- End frame for the folding bellows that cover the front and top of a machine beam. Each of the three bellows has one at either end.
- Datum: the beam's front face and lower edge, seen from the side.
- The bellows' outer folds lie 85 mm ahead of the face and 582 mm up, and run back to 196 mm behind it. The folds are 28 mm deep. The cuff is held on the frame's flat side by hook-and-loop tape.
- The carriages and end collars have M5 threads 72 mm ahead of the face at heights 120 and 460 mm, and 150 mm behind it at 570 mm.
- Passing inside: rails up to 45 mm ahead of the face, and a rack whose top is 543 mm up.
- A rough welded ledge has its top at height 0.
- Load: only the pull of the cloth. Slurry outside.
- 240 a year.

The cloth needs a flat edge to hold on to, and the beam's moving gear needs the space behind it. That gives an upside-down L, laser-cut from 3 mm S235 and powder-coated.

Its outer edge follows the outer folds, so the cuff is backed over all but its lowest 4 mm. The front leg is 35 mm wide and the top one 32 mm, a little more than the folds. That puts the inner edges 50 mm ahead of the beam and 550 mm up, which clears the rails by 5 mm and the rack by 7 mm.

The lower end stops 6 mm above the ledge, so the ledge needs no machining. Three 5.5 mm holes fit carriages and collars alike. The plate is flat and its two faces are alike, so it serves the other end of the bellows too. It isn't turned over for that, as its top leg must still point back over the beam: the cuff just goes on its other face.

The model, in build123d:

```python
"""X frame."""

from build123d import *

UP = (0, 0, 1)
LEFT = (-1, 0, 0)
RIGHT = (1, 0, 0)
BACK = (0, 1, 0)


def pair(half, middle=0):
    return (middle - half, middle + half)


def shifted(points, way, by):
    return [tuple(Vector(p) + Vector(way) * by) for p in points]


FRAME_T = 3
CLEARANCE = {3: 3.4, 4: 4.5, 5: 5.5, 6: 6.6, 8: 9, 10: 11, 12: 13.5, 16: 17.5}
X_BELLOWS = [(196, 582), (-85, 582), (-85, 2)]
X_FRAME_HOLES = [(0, -72, 120), (0, -72, 460), (0, 150, 570)]
SEAT_BOTTOM = 6
ON_FOOT = (Align.CENTER, Align.CENTER, Align.MIN)
CUT = Mode.SUBTRACT


def facing(point, way):
    return Plane(origin=point, z_dir=way).location


def across(axis, at):
    """The sketch plane square to an axis: it shows y-z, x-z or x-y."""
    return {"x": Plane.YZ.offset(at), "y": Plane.XZ.offset(-at), "z": Plane.XY.offset(at)}[axis]


def pull(sketch, axis, ends, mode=Mode.ADD):
    extrude(across(axis, min(ends)) * sketch, amount=max(ends) - min(ends), dir={"x": RIGHT, "y": BACK, "z": UP}[axis], mode=mode)


def prism(axis, outline, ends, mode=Mode.ADD):
    with BuildSketch(mode=Mode.PRIVATE) as section:
        Polygon(*outline, align=None)
    pull(section.sketch, axis, ends, mode)


def boss(points, way, d, length, mode=Mode.ADD):
    with Locations(*[facing(p, way) for p in points]):
        Cylinder(d / 2, length, align=ON_FOOT, mode=mode)


def drill(points, way, d, depth):
    boss(points, way, d, depth, CUT)


def clear(points, way, screw, depth):
    drill(points, way, CLEARANCE[screw], depth)


(back, top), (front, _), _ = X_BELLOWS
with BuildPart() as frame:
    prism("x", [(back, top), (front, top), (front, SEAT_BOTTOM), (-50, SEAT_BOTTOM), (-50, 550), (back, 550)], pair(FRAME_T / 2))
    clear(shifted(X_FRAME_HOLES, RIGHT, FRAME_T / 2), LEFT, 5, FRAME_T)

result = frame.part
```
